Wire drawing dies sit in an open steel channel, 75 mm wide, that rises at 5° towards its front end, and jets send soap emulsion at about 40 °C forward along it; this part closes the front end, so that the emulsion turns back over the foremost dies instead of running off. Heights from the line of the dies are −42 mm for the channel's underside, −21 mm for its floor, −8 mm for the top of its 6 mm left rail and +3 mm for the top of its 12 mm right rail, and the end face has one M8 thread on the middle line at −28 mm. Only the liquid pushes on the part, and 40 are needed a year.

A flat plate is enough to stop a stream of liquid. I laser cut it from 4 mm S235 and blacken it.

It is 75 × 45 mm, which covers the channel's whole end from the underside to the top of the higher rail. Between the rails the opening is 75 − 6 − 12 = 57 mm wide. The plate stands 24 mm above the floor there, and 11 mm above the low left rail, so the emulsion that arrives is held up and runs back down the 5° slope. Without the plate it would leave through the open end, past the front dies.

One 9 mm hole takes an M8 screw. It lies 7 mm below the channel's floor, where the metal behind is solid. A second screw isn't needed, as nothing but emulsion loads the plate. The corners are rounded to 2 mm.

CAD program (build123d, mm):

```python
"""Die end plate."""

from build123d import *

UP = (0, 0, 1)
RIGHT = (1, 0, 0)
FRONT = (0, -1, 0)
BACK = (0, 1, 0)
CLEAR = {4: 4.5, 5: 5.5, 6: 6.6, 8: 9, 10: 11, 12: 13.5, 16: 17.5}  # clearance holes, ISO 273
HOLDER_W = 75
HOLDER_SOLE = -42
DIE_RAIL = (12, 3)
END_T = 4
END_SCREW_Z = -28


def at(point, z=UP, x=None):
    """A place: its origin, and the way its z points."""
    return Plane(point, x or (BACK if abs(z[0]) == 1 else RIGHT), z).location


def front_plane(y=0):
    """Sketches in x and z; extrudes toward the front."""
    return Plane.XZ.offset(-y)


def outline(points, plane=Plane.XY):
    """A closed outline; a third number rounds that corner, or chamfers it if it is negative."""
    with BuildSketch(plane) as sketch:
        with BuildLine():
            Polyline(*[p[:2] for p in points], close=True)
        make_face()
        for p in points:
            if len(p) > 2:
                (fillet if p[2] > 0 else chamfer)(sketch.vertices().sort_by_distance((p[0], p[1], 0))[0], abs(p[2]))
    return sketch.sketch


def oblong(u0, u1, v0, v1, plane=Plane.XY, radius=0):
    return outline([(u, v, radius) if radius else (u, v) for u, v in ((u0, v0), (u1, v0), (u1, v1), (u0, v1))], plane)


def drill(points, way, d, depth):
    """Holes that start at the points and go that way. Tapped holes are drawn at the thread's size."""
    with Locations(*[at(p, way) for p in points]):
        Cylinder(d / 2, depth, align=(Align.CENTER, Align.CENTER, Align.MIN), mode=Mode.SUBTRACT)


with BuildPart() as plate:
    extrude(oblong(-HOLDER_W / 2, HOLDER_W / 2, HOLDER_SOLE, DIE_RAIL[1], front_plane(), 2), END_T)
    drill([(0, 0, END_SCREW_Z)], FRONT, CLEAR[8], END_T)

result = plate.part
```
